- Shaft of a 1.4 kW servo motor that turns a robot's tool. Datum: the motor's mounting face; z runs back into the motor, millimetres.
- Gear: bore 19, key 6 × 6 × 20, its hub ending at z = −10; held by an M6 screw in the shaft's end. The shaft may reach z = −35.
- Oil seal: for a 22 shaft, z = −3 to 4.
- Front bearing: bore 25, z = 7 to 19.
- Magnet rotor: bore 28, z = 36 to 84, pressed on.
- Rear bearing: bore 20, z = 98 to 110.
- Brake disc: bore 17, z = 117 to 131, key 5 × 5 × 12.
- Resolver rotor: bore 10, z = 146 to 158, clamped by an M5 screw and washer.
- Torque: 12 N m at peak, reversing; brake 7 N m; 3,500 rpm.
- Yearly need: 300.

Seven parts slide on from two ends, so the diameters fall both ways from one collar. The collar is 32 mm across, from z = 19 to 36; the front bearing stops on one side of it and the rotor on the other. Forward the steps are 25, 22 and 19 mm, rearward 28, 20, 17 and 10 mm. No part has to be forced over another's seat.

Strength is not what sets these sizes. At 12 N m the 19 mm end sees about 16 × 12,000 / (π × 19³) = 9 MPa before the keyway's effect. The bores of the bought parts decide, and 42CrMo4 bar gives hard-wearing seats and keyways. For the oil seal's track it is too soft as it comes: quenched and tempered it has 30 to 38 HRC, and at 3,500 rpm the lip runs at π × 0.022 × 3,500 / 60 = 4.0 m/s, where a track needs about 55 HRC. The lip would wear a groove and let oil into the motor, so the 22 mm step is induction-hardened to 55 HRC, 1 mm deep, from z = −5 to 6.

It is turned, with two milled keyways, 3.5 and 3 mm deep. The two ball bearings' seats, whose k5 allows only 0.009 mm, are ground after hardening. So is the seal's track, by plunging, to Ra 0.2 to 0.8: turning leaves a fine thread, which pumps oil past the lip in one direction, and this shaft reverses. The rotor's seat is 0.05 mm oversize for its press fit. The shaft ends at z = 157.5, half a millimetre short of the resolver rotor, so the washer clamps the rotor and not the shaft. The seal's track has no keyway in it.

The part in CadQuery (millimetres):

```python
"""Wrist motor shaft."""

import math
import cadquery as cq

SLIP, PRESS, LEAD_IN = 0.04, 0.05, 0.6
SNUG, TIGHT = 0.01, 0.03  # seats of small ball bearings, k5; keyways, P9
PITCH = {5: 0.8, 6: 1}
BEARINGS = {"6005": (25, 47, 12), "6004": (20, 42, 12)}  # bore, outside, width

length, pilot_h, shield = 100, 7, 116
front_z, seal = 7, (22, 35, 7)
stub, stub_length, key = 19, 35, (6, 6, 20)
collar, stack, rotor_seat = 32, (36, 84), 28
brake_seat, brake_key, brake = 17, (5, 5, 12), (68, 28)
resolver, resolver_seat, resolver_screw = (28, 16), 10, 5
gear_screw = 6

brake_back = shield + brake[1]
shaft_end = brake_back + resolver[1] - 2.5
(front, _, front_w), (rear, _, rear_w) = BEARINGS["6005"], BEARINGS["6004"]


def turned(start, steps):
    """A round part along z, from its steps (diameter, z where it ends); outer corners are chamfered."""
    profile = [(0, start)]
    for d, end in steps:
        profile += [(d / 2, profile[-1][1]), (d / 2, end)]
    profile.append((0, profile[-1][1]))
    body = cq.Workplane("XZ").polyline(profile).close().revolve(360, (0, 0), (0, 1))
    rims = [edge for face in body.faces("%PLANE").vals() for edge in face.outerWire().Edges()]
    return body.newObject(rims).chamfer(LEAD_IN)


def tapped(d, depth):
    """A thread, drawn at its major diameter, down from the origin; it is drilled three pitches deeper."""
    pitch = PITCH[d]
    core = round((d - pitch + 0.01) * 10) / 10
    drilled = depth + 3 * pitch
    return (
        cq.Workplane("XZ")
        .polyline([
            (0, -drilled - core / 2 * math.tan(math.radians(20))),
            (core / 2, -drilled),
            (core / 2, -depth),
            (d / 2, -depth),
            (d / 2, 0),
            (0, 0),
        ])
        .close()
        .revolve(360, (0, 0), (0, 1))
    )


def key_depth(key):
    return round(key[1] * 1.2) / 2


def keyway(seat, z, key):
    """The room for a key (DIN 6885) that starts at z on a seat of the shaft."""
    floor = cq.Plane(origin=(seat / 2 - key_depth(key), 0, z + key[2] / 2), xDir=(0, 0, 1), normal=(1, 0, 0))
    return cq.Workplane(floor).slot2D(key[2], key[0] - TIGHT).extrude(key_depth(key) + 1)


# The 22 mm step is the oil seal's track: from z = -5 to 6 it is induction-hardened to 55 HRC, 1 mm deep, then plunge-ground to Ra 0.2 to 0.8
shaft = turned(-stub_length, [
    (stub - SLIP / 2, -pilot_h - 2),
    (seal[0], front_z),
    (front + SNUG, front_z + front_w),
    (collar, stack[0]),
    (rotor_seat + PRESS, length - 2),
    (rear + SNUG, length - 2 + rear_w),
    (brake_seat, brake_back + 2),
    (resolver_seat - SNUG, shaft_end),
])

result = (
    shaft
    # resolver screw
    .cut(tapped(resolver_screw, 2 * resolver_screw + 1).translate((0, 0, shaft_end)))
    # gear screw
    .cut(tapped(gear_screw, 20).rotate((0, 0, 0), (1, 0, 0), 180).translate((0, 0, -stub_length)))
    # keyways for the drive end and for the brake
    .cut(keyway(stub, 4 - stub_length, key))
    .cut(keyway(brake_seat, shield + 2, brake_key))
)
```
